In the stand of a parts feeder, a short level rail must hold up the front end of a cross rail that carries two control boxes, 4 kg together. Taking the leg's face as datum, that face is 40 mm wide with one upright slot down its middle; 180 mm away stands the flank of the cross rail, 80 mm high, with two level slots 20 mm above and below its middle, and all slots have 8.2 mm mouths and take M8 nuts. An operator's push on the keys can put 150 N along the rail, both ends must be able to be tightened after the stand is squared up, and 100 are needed a year.

The two ends meet slots that run in different directions, and that decides this part. It is a 180 mm length of slotted 80 × 40 profile in 6063, sawn and anodised, standing with its 80 mm side upright. A push of 150 N is nothing to that section.

Each end has two bores, 20 mm wide and 16 mm deep, 20 mm from the end, for standard profile connectors. At the leg they enter the top and bottom edges. Their screws then lie one above the other, in line with the single upright slot.

At the cross rail the bores enter the flank instead, 20 mm above and below the middle, where the level slots are. Bores in the edges would put the screws 32.5 mm from the middle, and they would miss those slots.

CAD program (CadQuery, mm):

```python
"""Stub rail."""

import cadquery as cq

SLOTS = {40: (8.2, 4.5, 20, 8, 12.25, 6.8)}  # slot I8: mouth, lip, width, knee, floor, core
GRID = 40
STUB_RAIL_L = 180
CONNECTOR_D, CONNECTOR_DEEP, CONNECTOR_IN = 20, 16, 20
SECTION = cq.Plane(origin=(0, 0, 0), xDir=(0, 0, 1), normal=(1, 0, 0))


def rail_end(x, way, faces):
    """Connector places at one end of a rail that lies along x: x points into the rail, z out of its face."""
    return [cq.Plane(origin=(x, y, z), xDir=(way, 0, 0), normal=out) for y, z, out in faces]


EDGES = [(0, s * GRID, (0, 0, s)) for s in (1, -1)]
FLANK = [(GRID / 2, s * GRID / 2, (0, 1, 0)) for s in (1, -1)]
STUB_RAIL_ENDS = rail_end(0, 1, EDGES) + rail_end(STUB_RAIL_L, -1, FLANK)


def slotted(width, height, length, grid=GRID):
    """A slotted aluminium profile, two grids wide, along x."""
    mouth, lip, wide, knee, floor, core = SLOTS[grid]
    body = cq.Workplane(SECTION).rect(width, height).extrude(length).edges("|X").fillet(grid / 10)

    half = [(mouth / 2, 0), (mouth / 2, -lip), (wide / 2, -lip), (wide / 2, -knee), (wide / 2 - floor + knee, -floor)]
    outline = [(-x, y) for x, y in half] + half[::-1]
    slot = cq.Workplane(SECTION).polyline(outline).close().extrude(length)
    for turn, across, out in ((0, width, height), (90, height, width), (180, width, height), (270, height, width)):
        for k in range(across // grid):
            place = (0, -out / 2, (k + 0.5) * grid - across / 2)
            body = body.cut(slot.translate(place).rotate((0, 0, 0), (1, 0, 0), turn))

    def at_mouth(edge):
        c = edge.Center()
        inset = (abs(c.z) - width / 2, abs(c.y) - height / 2)
        return max(inset) > -0.01 and min(inset) < -grid / 4

    body = body.edges("|X").filter(at_mouth).fillet(grid / 50)

    cores = cq.Workplane(SECTION).rarray(grid, grid, width // grid, height // grid).circle(core / 2).extrude(length)

    web = wide / 2 - 0.075 * grid
    quarter = [(floor, height / 2 - 0.35 * grid), (web, height / 2 - 0.225 * grid), (web, height / 2 - lip)]
    upper = quarter + [(-x, y) for x, y in quarter[::-1]]
    chamber = cq.Workplane(SECTION).polyline(upper + [(-x, -y) for x, y in upper]).close().extrude(length)
    return body.cut(cores).cut(chamber)


rail = slotted(2 * GRID, GRID, STUB_RAIL_L)
for end in STUB_RAIL_ENDS:
    rail = rail.cut(
        cq.Workplane(end).center(CONNECTOR_IN, 0).circle(CONNECTOR_D / 2).extrude(-CONNECTOR_DEEP)
    )

result = rail
```
